- What it does: the thumb presses it down 5.5 mm to push used tips off a handheld pipette.
- Datum: top end of the 3 mm steel rod that it drives; z up along the rod, y toward the back of the grip.
- The rod is knurled at its top, and the button must stay on it for good.
- Housing: a round opening of 9.9 mm radius about y 3.2. Behind the button two ribs, at x 6 to 18 on either side, form a face of 50 mm radius about y 54, up to z −3.7.
- Stop: a fixed post, y 2.4 to 4.6 and 6.6 mm wide, ends at z −26.2.
- Force: up to 22 N downward, more once it is stopped. The thumb comes from the front and above.
- Ethanol wipes; 5,000 a year.

A thumb from the front and above wants a sloping face, so the top leans 34°. That has a price: 22 N downward brings 22 × tan 34° = 15 N backward. The housing's ribs are there to take it, so the button's back is hollowed to 50.1 mm radius and slides along them. The play is 0.1 mm at the lower rim only. The sides have 0.7° of draft, and the ribs' top lies 17 mm above the rim, which adds 17 × tan 0.7° = 0.2 mm: the play there is 0.3 mm, and 0.4 mm with the button pressed down.

The rest of the outline is an arc of 9.7 mm radius, 0.2 mm inside the opening. The lower rim lies at z −20.7, so after 5.5 mm its back wall lands on the post, and the thumb's full force ends there.

It is a PC-ABS moulding, hollow from below, with 1.2 mm side walls. Inside, a 5.8 mm boss grips the rod over 9 mm. Its hole is 2.97 mm, so the knurl bites and no screw or glue is needed.

The part in CadQuery (millimetres):

```python
"""Ejector button. The origin lies 88.7 below the rod's top end and 17 behind the rod's axis."""

from math import cos, radians, sin, tan
import cadquery as cq

DRAFT = 0.6
ROD_Y = -17
ROD_D = 3
ROD_TOP = 88.7
BUTTON_R, BUTTON_Y, BUTTON_BACK, BUTTON_FOOT, BUTTON_TOP = 9.7, -13.8, -12.1, 68, 94.5
THUMB_FACE = cq.Plane(
    origin=(0, BUTTON_BACK, BUTTON_TOP),
    xDir=(1, 0, 0),
    normal=(0, -sin(radians(34)), cos(radians(34))),
)
BUTTON_BACK_R, BUTTON_BACK_Y = 50.1, BUTTON_BACK + 49.1  # the hollow of its back


def peg(d, start, end, draft=DRAFT):
    """A round boss or hole along Z, d across at start, that narrows toward end."""
    end_r = d / 2 - abs(end - start) * tan(radians(draft))
    return (
        cq.Workplane("XZ")
        .polyline([(0, start), (d / 2, start), (end_r, end), (0, end)])
        .close()
        .revolve(360, (0, 0, 0), (0, 1, 0))
    )


def above_thumb(offset):
    """The space above the thumb face, moved by offset along its normal."""
    return cq.Workplane(THUMB_FACE).workplane(offset=offset).rect(80, 80).extrude(40)


def button_body(inset=0):
    outline = (
        cq.Sketch()
        .push([cq.Location(cq.Vector(0, BUTTON_Y, 0), cq.Vector(0, 0, 1), 90)])
        .circle(BUTTON_R - inset)
        .reset()
        .push([(0, BUTTON_BACK_Y)])
        .circle(BUTTON_BACK_R + inset, mode="s")
        .reset()
        .vertices()
        .fillet(1.3 - inset / 2)
        .reset()
    )
    return (
        cq.Workplane("XY", origin=(0, 0, BUTTON_FOOT))
        .placeSketch(outline)
        .extrude(BUTTON_TOP + 1 - BUTTON_FOOT, taper=0.7)
        .cut(above_thumb(-1.3 * inset))
    )


socket = peg(5.8, BUTTON_TOP, ROD_TOP - 9).translate((0, ROD_Y, 0)).cut(above_thumb(-1))

button = (
    button_body()
    .faces(">Z")
    .edges()
    .fillet(0.7)
    .cut(button_body(1.2))
    .union(socket)
    .cut(peg(ROD_D - 0.03, ROD_TOP - 9, ROD_TOP, 0).translate((0, ROD_Y, 0)))
)

result = button
```
